- Finger knob for turning a small catch disc through half a turn.
- Datum: the disc's upper face. The disc is a plastic moulding, 4 mm thick at the knob.
- The disc's lobe under the knob is 9 mm wide, and its end is 4.5 mm from the knob's axis.
- The knob sits 12.5 mm from the disc's turning axis.
- Load: 30 N sideways from a fingertip at the knob's top. It must not pull out of the disc.
- Handled by bare fingers in an office, and in plain sight.
- Yearly need: 20,000.

A knob this small takes its whole load through a thin root, so I make it in steel: C10C wire, cold formed and chromed for looks and handling.

The grip is 9 mm across, as wide as the lobe, and 12 mm tall so that a fingertip can push it round. Its top edge has a 1 mm radius.

Below the disc's face a 5 mm peg runs the full 4 mm of plastic. Between 1 and 2 mm down it is necked to 4.2 mm. The disc is moulded round it, so the plastic in that neck keeps the knob from pulling out.

The neck is the weakest section. With 30 N at the top it would see 30 × 14 / 7.3 = 58 MPa, even without help from the disc's face.

The part in OpenSCAD (millimetres):

```openscad
// Catch knob.

$fn = 96;

DISC_T = 4;
KNOB_D = 9;
KNOB_L = 12;
KNOB_ROUND = 1;
KNOB_PEG = 5;
KNOB_NECK = 4.2;
KNOB_NECK_AT = [-2, -1];

eps = 0.01;

module ring(outside, inside, height) {
    difference() {
        cylinder(d = outside, h = height);
        translate([0, 0, -eps])
            cylinder(d = inside, h = height + 2 * eps);
    }
}

module rounded_cylinder(d, h, r) {
    rotate_extrude()
        polygon(concat(
            [[0, 0], [d / 2, 0]],
            [for (a = [0 : 5 : 90]) [d / 2 - r + r * cos(a), h - r + r * sin(a)]],
            [[0, h]]
        ));
}

module knob() {
    difference() {
        union() {
            rounded_cylinder(KNOB_D, KNOB_L, KNOB_ROUND);
            translate([0, 0, -DISC_T])
                cylinder(d = KNOB_PEG, h = DISC_T + eps);
        }
        // the disc is moulded into this neck, and round a knurl below it that is left undrawn
        translate([0, 0, KNOB_NECK_AT[0]])
            ring(KNOB_D, KNOB_NECK, KNOB_NECK_AT[1] - KNOB_NECK_AT[0]);
    }
}

knob();
```
